This nest is the handover point between a plate store and a robot. Zero is the centre of the resting plate's underside; x points away from the machine.

- Plate: 127.76 mm along x, 85.48 mm wide, 3.5 N, corners sometimes sharp. The robot grips the middle of its long sides and may set it down 2 mm off.
- Shovel: a blade 56 mm wide brings the plate from the machine's side, sinks until its underside is 4.5 mm below zero, and withdraws. Its tip reaches x 69.4.
- Sensor: 14.5 x 10 x 3.5 mm, looks up at the plate from 2 to 25 mm; two M2 screws 10 mm apart, heads 2 mm high, and a lead going down.
- Stand: top face 16 mm below zero, two M4 threads at x -50.8, 20 mm either side.
- Room: machine wall at x -69.8; nothing beyond x 90.

Wiped with 70% ethanol. Make 150 a year.

Seat, blade channel and sensor place must agree in height and position, so the nest is milled from one piece of 6061 plate and anodised.

The seat is 128.4 x 86.4 mm, which leaves 0.32 mm at each end and 0.46 mm at each side. Its walls are 5 mm high with a 2 mm chamfer. With the play, that reaches 2.32 mm beyond a centred plate at each end and 2.46 mm at each side, enough to catch a plate set down 2 mm off. 96 mm of each long side is open to the gripper. The corners are open too, down to the seat, wherever both x is over 60 mm and y over 39 mm from the centre. Walls that ran round them with a 3 mm radius, even with a relief hole for sharp-cornered ware, would miss such a plate set down 2 mm off: its corner would land on top of the wall, 0.3 mm past the chamfer if it is off one way and 1.5 mm if it is off both ways. Two 12 mm lengths of wall on each long side and two of 8 mm on each end guide the plate.

The channel is 62 mm wide, 3 mm more than the blade on each side. It runs out at both ends, because the blade's tip passes the nest's far end by 1.2 mm. At 11 mm deep it holds the sensor with its screw heads 1 mm under the blade. The floor below is 5 mm thick, and takes the sensor's M2 threads, a 7.2 mm hole for its lead and the stand's screws.

At 136.4 mm long, the nest clears the machine's wall by 1.6 mm.

The model, in FreeCAD:

```python
"""Nest."""

from math import radians, sin

import FreeCAD as App
import Part
from FreeCAD import Vector

REAR = 342
STAND_Y = 19
STAND_SCREWS = (-20, 20)
NEST_L, NEST_W, NEST_WALL, NEST_H, NEST_LEAD, NEST_R, NEST_CORNER = 128.4, 86.4, 4, 5, 2, 3, 8.2  # SBS nest
NEST_GRIP, CHANNEL_W, CHANNEL_H, NEST_FLOOR = 96, 62, 11, 5
NEST_SENSOR_X = -8
NEST_LEAD_X = -32
LEAD_HOLE = 7.2
STATION = 47
EYE_PITCH = 10
WARE_L = 127.76
STACKER_R = 241
STACKER_D = 123
WARE_R = STACKER_R - STACKER_D + 0.5 + WARE_L / 2
SWIVEL_R = 340
REACH = 141
GATE_REACH = 146.5
SWIVEL_Y = SWIVEL_R * sin(radians(STATION))
NEST_X = SWIVEL_R - WARE_R - REACH
CLEAR = {2: 2.4, 3: 3.4, 4: 4.5, 5: 5.5}


def grid(dx, dy, at=(0, 0)):
    return [(at[0] + i * dx / 2, at[1] + j * dy / 2) for i in (-1, 1) for j in (-1, 1)]


def rounded_block(x, y, z, r):
    """Block centred on the z axis, from z[0] to z[1], with rounded upright edges."""
    box = Part.makeBox(x, y, z[1] - z[0], Vector(-x / 2, -y / 2, z[0]))
    return box.makeFillet(r, [e for e in box.Edges if e.BoundBox.ZLength > (z[1] - z[0]) / 2])


def drill(shape, points, z, d, depth):
    """Holes down into a face at height z."""
    return shape.cut([Part.makeCylinder(d / 2, depth, Vector(x, y, z - depth)) for x, y in points])


NEST_Y = SWIVEL_Y + NEST_X + GATE_REACH
NEST_SCREWS = [(REAR + STAND_Y - NEST_Y, y) for y in STAND_SCREWS]


def eye_screws(x, y):
    return [(x + k * EYE_PITCH / 2, y) for k in (-1, 1)]


length, width = NEST_L + 2 * NEST_WALL, NEST_W + 2 * NEST_WALL
nest = rounded_block(length, width, (-CHANNEL_H - NEST_FLOOR, NEST_H), NEST_R)
nest = nest.cut(rounded_block(NEST_L, NEST_W, (0, NEST_H), NEST_R))

# lead-in around the top of the pocket
rim = [
    e for e in nest.Edges
    if abs(e.CenterOfMass.z - NEST_H) < 0.01
    and abs(e.CenterOfMass.x) < NEST_L / 2 + 0.01
    and abs(e.CenterOfMass.y) < NEST_W / 2 + 0.01
]
nest = nest.makeChamfer(NEST_LEAD, rim)

# no walls at the corners: a sharp-cornered plate set down off centre would land on them, past the rounded lead-in
nest = nest.cut([Part.makeBox(2 * NEST_CORNER, 2 * NEST_CORNER, NEST_H, Vector(x - NEST_CORNER, y - NEST_CORNER, 0)) for x, y in grid(length, width)])
nest = nest.cut(Part.makeBox(NEST_GRIP, width, NEST_H, Vector(-NEST_GRIP / 2, -width / 2, 0)))
nest = nest.cut(Part.makeBox(2 * length, CHANNEL_W, CHANNEL_H + NEST_H, Vector(-length, -CHANNEL_W / 2, -CHANNEL_H)))
for points, d in ((NEST_SCREWS, CLEAR[4]), ([(NEST_LEAD_X, 0)], LEAD_HOLE), (eye_screws(NEST_SENSOR_X, 0), 2)):  # the last are tapped
    nest = drill(nest, points, -CHANNEL_H, d, NEST_FLOOR)

result = nest.removeSplitter()
Part.show(result)
```
